Closing the output cage of a joint reducer, this part sits on three posts and passes half the output torque into them: up to 7,840 N m. From the posts' top face, a bearing ring of 204 mm bore reaches up to 24 mm, its 222 mm end face to be held down through a 1.5 mm spacer against 19.6 kN and 7,000 N m of tilt; three 62 mm bearing cups, at a radius of 66.5 mm and 120 degrees apart, lie from 6 to 20 mm and push upwards, through shims of about 1 mm, on their circlips; rotating parts begin at 33 mm. Midway between the cups, each post offers two M16 threads 80 mm out and 15.5 mm to either side, and a hole for a 16 mm taper pin 58.5 mm out (60 mm on one post); a 30 mm pinion must pass the centre, and 2,000 are needed yearly.

The flange is a solid C45 disc, forged, turned, bored and drilled. It is then screwed to its own posts for reaming and grinding, because its bearing seats must line up with those at the other end.

It is 31.5 mm thick, which leaves 1.5 mm under the rotating parts. The 204 mm seat ends at 25.5 mm under a 222 mm lip, 6 mm thick, which presses on spacer and bearing ring. An undercut lets the grinding wheel reach the corner.

Counterbores 18 mm deep sink the 16 mm screw heads 2 mm below the top and leave 13.5 mm of steel to clamp. The taper runs through from the posts, with a 17 mm mouth above for driving and pulling the pins.

Cup bores are 61.98 mm, for a press fit without play. They run right through, so cups go in from above, and circlip grooves take their thrust. The wall outside a groove is 3 mm.

CAD program (OpenSCAD, mm):

```openscad
// Hold flange. Heights count from the reducer's output face: the posts' top face, from which the brief measures, is at z = 72 (MESH_Z1).

$fn = 96;
EPS = 0.01;

CHAMFER = 0.5;  // lead-in and edge break
PRESS = 0.02;  // interference of bearing rings
UNDERCUT_L = 2;  // the grinding wheel's run-out at a shoulder
UNDERCUT_DEPTH = 0.3;
MESH_W = 34;  // between the case's bearing shoulders
MAIN_BORE = 204;
MAIN_W = 24;
MAIN_SEAT_D = MAIN_BORE + PRESS;
MAIN_FACE_D = 222;  // of the inner ring's back face
SPACER_GAP = 1.5;
SHOULDER_Z = 14;
MESH_Z0 = SHOULDER_Z + MAIN_W;
MESH_Z1 = MESH_Z0 + MESH_W;
LIP_Z = MESH_Z1 + MAIN_W + SPACER_GAP;
HOLD_TOP = 103.5;
CRANK_R = 66.5;
CRANK_ANGLES = [0, 120, 240];
POST_ANGLES = [60, 180, 300];
CENTRE_D = 54;  // passes the input pinion from either side
SCREW_AT = [80, 15.5];  // along and across a post
SCREW_HOLE_D = 17.5;
COUNTERBORE_D = 28;
COUNTERBORE_DEPTH = 18;
DOWEL_R = 58.5;
DOWEL_SHIFTS = [1.5, 0, 0];  // one dowel stands further out, so that the hold flange goes back on only as it was ground
DOWEL_D = 16;  // ISO 8736, at its small end
DOWEL_L = 40;
DOWEL_TAPER = 1 / 50;
DOWEL_DRIVE = 0.5;  // driven past hand-tight: 0.01 of interference, which lets go at about 15 kN
DOWEL_DEPTH = 20;  // in the post
DOWEL_OVERRUN = 2;  // the taper runs on past the pin's upper end
DOWEL_MOUTH_D = 17;
DOWEL_Z = MESH_Z1 - DOWEL_DEPTH;
TAPER_Z0 = DOWEL_Z + DOWEL_DRIVE;
TAPER_Z1 = DOWEL_Z + DOWEL_L + DOWEL_OVERRUN;  // the taper runs out into its pilot
CUP_D = 62;
TAPER_W = 18;
CUP_SEAT_D = CUP_D - PRESS;  // the cups sit tight, since play in their seats would be backlash at the output
WASHER_T = 2;
SHIM_GAP = 1;
CLIP_GROOVE_D = 65;  // DIN 472 for a 62 bore
CLIP_GROOVE_W = 2.15;
CLIP_T = 2;
CONE_HIGH = MESH_Z1 + WASHER_T;
CUP_TOP = CONE_HIGH + TAPER_W;
CLIP_HIGH = CUP_TOP + SHIM_GAP + CLIP_T;

seat = MAIN_SEAT_D / 2;
lip = MAIN_FACE_D / 2;
thick = HOLD_TOP - MESH_Z1;

// From a seat of radius r to its shoulder at z. along: the way the seat runs from the shoulder; into: -1 on a shaft, 1 in a bore.
function undercut(r, z, along, into) =
    let (floor_r = r + into * UNDERCUT_DEPTH)
    [[r, z + along * UNDERCUT_L], [floor_r, z + along * UNDERCUT_L / 2], [floor_r, z]];

// The radius of the dowels' holes, one taper through hold flange and post.
function taper_r(z) = (DOWEL_D + (z - TAPER_Z0) * DOWEL_TAPER) / 2;

// A hole down from z = 0, chamfered at its mouth. Steps are [diameter, depth]; it ends in a 140 degree point, or in a chamfer if it goes through.
module hole_cutter(steps, through = false) {
    last = len(steps) - 1;
    mouth = steps[0][0] / 2 + CHAMFER;
    r = steps[last][0] / 2;
    depth = steps[last][1];
    walls = [
        for (i = [0:last], end = [0, 1])
            [steps[i][0] / 2,
             end == 0 ? (i == 0 ? -CHAMFER : -steps[i - 1][1])
                      : (through && i == last ? CHAMFER - steps[i][1] : -steps[i][1])]
    ];
    bottom = through
        ? [[r + CHAMFER, -depth], [r + CHAMFER, -depth - EPS], [0, -depth - EPS]]
        : [[0, -depth - r * tan(20)]];
    rotate_extrude()
        polygon(concat([[0, EPS], [mouth, EPS], [mouth, 0]], walls, bottom));
}

module at_cranks(z) {
    for (a = CRANK_ANGLES)
        rotate(a) translate([CRANK_R, 0, z]) children();
}

module at_screws(z) {
    for (a = POST_ANGLES, side = [-1, 1])
        rotate(a) translate([SCREW_AT[0], side * SCREW_AT[1], z]) children();
}

module at_dowels(z) {
    for (i = [0:len(POST_ANGLES) - 1])
        rotate(POST_ANGLES[i]) translate([DOWEL_R + DOWEL_SHIFTS[i], 0, z]) children();
}

// Grooves for the circlips behind the three cups.
module clip_grooves(z) {
    at_cranks(z) cylinder(d = CLIP_GROOVE_D, h = CLIP_GROOVE_W);
}

module dowel_taper() {
    mouth = taper_r(MESH_Z1) + CHAMFER;
    rotate_extrude()
        polygon([
            [0, MESH_Z1 - EPS],
            [mouth, MESH_Z1 - EPS],
            [mouth, MESH_Z1],
            for (z = [MESH_Z1 + CHAMFER, TAPER_Z1]) [taper_r(z), z],
            [0, TAPER_Z1]
        ]);
}

module blank() {
    rotate_extrude($fn = 360)
        polygon(concat(
            [[0, MESH_Z1], [seat - CHAMFER, MESH_Z1], [seat, MESH_Z1 + CHAMFER]],
            undercut(seat, LIP_Z, -1, -1),
            [[lip - CHAMFER, LIP_Z], [lip, LIP_Z + CHAMFER],
             [lip, HOLD_TOP - CHAMFER], [lip - CHAMFER, HOLD_TOP], [0, HOLD_TOP]]
        ));
}

difference() {
    blank();
    translate([0, 0, HOLD_TOP]) hole_cutter([[CENTRE_D, thick]], through = true);
    at_cranks(HOLD_TOP) hole_cutter([[CUP_SEAT_D, thick]], through = true);
    clip_grooves(CLIP_HIGH - CLIP_GROOVE_W);
    at_screws(HOLD_TOP)
        hole_cutter([[COUNTERBORE_D, COUNTERBORE_DEPTH], [SCREW_HOLE_D, thick]], through = true);
    at_dowels(HOLD_TOP) hole_cutter([[DOWEL_MOUTH_D, HOLD_TOP - TAPER_Z1]]);
    at_dowels(0) dowel_taper();
}
```
